This housing is the nodding part of a robot wrist. It swings ±125° about axis 5 and carries the last reducer and the tool.

Datum: where axes 5 (y) and 6 (x) cross.
- Wrist body between its cheeks: a barrel of radius 76 mm, from y = −66 to 56. With axis 5 at 0° its neck runs off toward −x, 100 mm high at the barrel and 108 mm at x = −170.
- Axis 5 reducer: 210 mm spigot, seat at y = 84, twelve M8 on 194 mm.
- Cap over that reducer: seat at y = 92, four M5 on 223 mm.
- Opposite bearing pin: 80 mm spigot, seat at y = −84, four M6 on 94 mm.
- Axis 6 reducer: 172 mm spigot 8 mm deep, face at x = 166, twelve M8 on 188 mm.
- A toothed belt, y = −98 to −118, links shafts at x = 0 and x = 115; the second runs in a 40 mm sleeve. A tension roller sits between them, on an M8 screw at x = 57.5, z = 10.8, with its seat at y = −84.
- Two bevel gears in the nose, 46 mm across, take the drive from the second shaft to axis 6; their axes cross at x = 115.
- Load: 210 kg at x = 240; peak torque 2.95 kN·m about axis 5.
- IP65, wood dust.
- 25 a year.

Every kilogram here hangs at the arm's far end, so the housing is A356. Its fork, belt pocket and nose are hollow and run into each other. A sand casting with cores gives them in one piece, and at 25 a year only a pattern and core boxes have to be paid for.

The fork clears the barrel by 3 mm at each cheek and round its radius. At ±125° its mouth clears the neck by 5.7 mm beside the barrel, but by only about 2 mm at the nose. Both surfaces are as cast there, and each can be out by a millimetre or so, which may use up the gap. So every pair is swung to each end by hand before the motor does it, and the mouth is ground back where less than 1 mm is left. The reducer's cheek carries the torque and is 25 mm thick under its seat; the bearing's cheek is 15 mm.

The belt lies in an egg-shaped pocket on the outside of the bearing's cheek, open to y = −122, so it can be changed by taking off a lid. Eight M5 threads round the rim hold the lid and its seal. A bore of 40 mm at x = 115 takes the second shaft's sleeve.

Both reducer flanges have M8 threads 18 mm deep, over two diameters, because the metal is soft. Spigot bores have lead-ins.

The model, in FreeCAD:

```python
"""Swing housing."""

import math
import FreeCAD as App
import Part
from FreeCAD import Vector

X = Vector(1, 0, 0)
Y = Vector(0, 1, 0)
PITCH = {3: 0.5, 4: 0.7, 5: 0.8, 6: 1, 8: 1.25, 10: 1.5, 12: 1.75, 16: 2, 20: 2.5, 24: 3}
TAP_DRILL = {3: 2.5, 4: 3.3, 5: 4.2, 6: 5, 8: 6.8, 10: 8.5, 12: 10.2, 16: 14, 20: 17.5, 24: 21}
DRILL_POINT = 0.3
STOCK = 3  # on the machined faces of castings
LEAD_IN, LEAD_SLOPE = 1.5, math.tan(math.radians(30))  # at the mouth of each seat


def facing(way, x=0, y=0, z=0):
    """The plane through a point that looks along way."""
    across = Y if abs(way.x) > 0.9 else X
    return App.Placement(Vector(x, y, z), App.Rotation(across, way.cross(across), way, "ZXY"))


def polar(r, angle, x=0, y=0):
    return x + r * math.cos(math.radians(angle)), y + r * math.sin(math.radians(angle))


def circle_of(count, d):
    """Points on a bolt circle, half a step off the axes."""
    return [polar(d / 2, 180 / count + k * 360 / count) for k in range(count)]


MIDDLE = [(0, 0)]
BARREL_R = 76
FORK_Y = 59
CAP_Y = 92
FORK_BACK = -69
POCKET_Y = -84
COVER_Y = -122
BELT_SPAN = 115
ROLLER_THROW = 3
ROLLER_AT = (BELT_SPAN / 2 - ROLLER_THROW, 10.8)
ROLLER_FACE = facing(-Y, ROLLER_AT[0] + ROLLER_THROW, POCKET_Y, ROLLER_AT[1])
NOSE_X = 166
GEAR_5_BOLTS = circle_of(12, 194)
GEAR_6_BOLTS = circle_of(12, 188)
COVER_OUTLINE = (84, 50)  # radii about axis 5 and about the belt's far pulley
COVER_SCREWS = [(x, s * z) for x, z in [(-66, 38), (0, 76), (72, 56), (BELT_SPAN + 26, 33)] for s in (-1, 1)]
CAP_FACE, COVER_FACE, NOSE_FACE = facing(Y, y=CAP_Y), facing(-Y, y=COVER_Y), facing(X, NOSE_X)

# Round milled faces (depth 0) and bores: face, diameter, depth
SWING_SEATS = [(CAP_FACE, 250, 0), (CAP_FACE, 210, 8),
               (facing(-Y, 40, COVER_Y), 258, 0), (facing(-Y, y=POCKET_Y), 112, 0), (facing(-Y, y=POCKET_Y), 80, 16),
               (facing(-Y, BELT_SPAN, POCKET_Y), 50, 0), (facing(-Y, BELT_SPAN, POCKET_Y), 40, 54), (ROLLER_FACE, 32, 0),
               (NOSE_FACE, 216, 0), (NOSE_FACE, 172, 8)]

# Like holes in a face that looks out of the metal: face, spots, diameter, depth, kind
# kind: blind, tap or nut (tapped through)
SWING_HOLES = {
    "gear 5": (facing(Y, y=CAP_Y - 8), GEAR_5_BOLTS, 8, 18, "tap"),
    "cap": (CAP_FACE, circle_of(4, 223), 5, CAP_Y - FORK_Y, "nut"),
    "gear 6": (NOSE_FACE, GEAR_6_BOLTS, 8, 18, "tap"),
    "trunnion": (facing(-Y, y=POCKET_Y), circle_of(4, 94), 6, 15, "nut"),
    "roller": (ROLLER_FACE, MIDDLE, 8, 15, "nut"),
    "mark": (facing(-X, -120.5, 68), MIDDLE, 4, 0.6, "blind"),  # a mastering mark
    "cover": (COVER_FACE, COVER_SCREWS, 5, 12, "tap")}


def spin(profile, face):
    """Revolves a profile of (r, z) about the face's normal."""
    points = [Vector(r, 0, z) for r, z in profile]
    half = Part.Face(Part.makePolygon(points + points[:1]))
    return half.revolve(Vector(0, 0, 0), Vector(0, 0, 1), 360).transformed(face.toMatrix())


def disc(d, z0, z1, face):
    return Part.makeCylinder(d / 2, z1 - z0, Vector(0, 0, z0)).transformed(face.toMatrix())


def boss(d, height, face, draft=4):
    """A drafted boss, d across at the face, that grows down from it."""
    foot = d / 2 + height * math.tan(math.radians(draft))
    return Part.makeCone(foot, d / 2, height, Vector(0, 0, -height)).transformed(face.toMatrix())


def egg(r0, r1, span, z):
    """Two circles, at the origin and at x = span, and their tangents."""
    a = math.degrees(math.acos((r0 - r1) / span))
    p0, p1 = Vector(*polar(r0, a), z), Vector(*polar(r0, -a), z)
    p2, p3 = Vector(*polar(r1, -a, span), z), Vector(*polar(r1, a, span), z)
    return Part.Wire([
        Part.Arc(p0, Vector(-r0, 0, z), p1).toShape(),
        Part.LineSegment(p1, p2).toShape(),
        Part.Arc(p2, Vector(span + r1, 0, z), p3).toShape(),
        Part.LineSegment(p3, p0).toShape()])


def prism(points, z0, z1, face):
    corners = [Vector(x, y, z0) for x, y in points]
    base = Part.Face(Part.makePolygon(corners + corners[:1]))
    return base.extrude(Vector(0, 0, z1 - z0)).transformed(face.toMatrix())


def stack(wires, face):
    """A drafted solid through wires at their levels."""
    return Part.makeLoft(wires, True, True).transformed(face.toMatrix())


def hole_profile(d, depth, kind):
    r = d / 2
    if kind == "nut":
        return [(0, 0), (r, 0), (r, -depth), (0, -depth)]
    if kind == "blind":
        return [(0, 0), (r, 0), (r, -depth), (0, -depth - DRILL_POINT * d)]
    core, end = TAP_DRILL[d], depth + 2 * PITCH[d]
    return [(0, 0), (r, 0), (r, -depth), (core / 2, -depth), (core / 2, -end), (0, -end - DRILL_POINT * core)]


def drill(piece, holes):
    for face, spots, d, depth, kind in holes:
        profile = hole_profile(d, depth, kind)
        tools = [spin(profile, face * App.Placement(Vector(u, v, 0), App.Rotation())) for u, v in spots]
        piece = piece.cut(tools)
    return piece


def mill(piece, seats):
    for face, d, depth in seats:
        piece = piece.cut(disc(d, -depth, STOCK + 2, face))
        if depth:
            lead = Part.makeCone(d / 2, d / 2 + LEAD_IN * LEAD_SLOPE, LEAD_IN, Vector(0, 0, -LEAD_IN))
            piece = piece.cut(lead.transformed(face.toMatrix()))
    return piece


def swing_skin():
    big, small = COVER_OUTLINE
    skin = stack([egg(122, 62, 100, 0), egg(120, 60, 100, CAP_Y - 6)], facing(Y))
    skin = skin.fuse(boss(236, 12, facing(Y, y=CAP_Y + STOCK))).removeSplitter()
    skin = skin.fuse(stack([egg(big + 4, small + 3, BELT_SPAN, 0),
                            egg(big, small, BELT_SPAN, STOCK - COVER_Y)], facing(-Y))).removeSplitter()
    neck = spin([(0, 70), (72, 70), (84, 112), (103, 140), (104, NOSE_X + STOCK), (0, NOSE_X + STOCK)], facing(X))
    return skin.fuse(neck).removeSplitter()


def swing_cores():
    tip = (68, 0)
    gap = prism([tip, polar(180, 55, *tip), (-150, 148), (-150, -148), polar(180, -55, *tip)],
                FORK_BACK, FORK_Y, facing(Y))
    for core in (disc(2 * BARREL_R + 6, FORK_BACK, FORK_Y, facing(Y)),
                 disc(156, 0, CAP_Y + 30, facing(Y)),
                 disc(74, 0, -POCKET_Y + 10, facing(-Y)),
                 stack([egg(66, 33, BELT_SPAN, STOCK - POCKET_Y), egg(68, 35, BELT_SPAN, 30 - COVER_Y)], facing(-Y))):
        gap = gap.fuse(core).removeSplitter()
    chamber = Part.makeBox(NOSE_X + 70 - (BELT_SPAN - 27), 62, 54, Vector(BELT_SPAN - 27, -31, -27))
    chamber = chamber.makeFillet(26, [e for e in chamber.Edges if e.BoundBox.YLength > 61])
    return [gap, chamber]


piece = swing_skin()
for core in swing_cores():
    piece = piece.cut(core).removeSplitter()
piece = mill(piece, SWING_SEATS).removeSplitter()
piece = drill(piece, SWING_HOLES.values())

result = piece.removeSplitter()
Part.show(result)
```
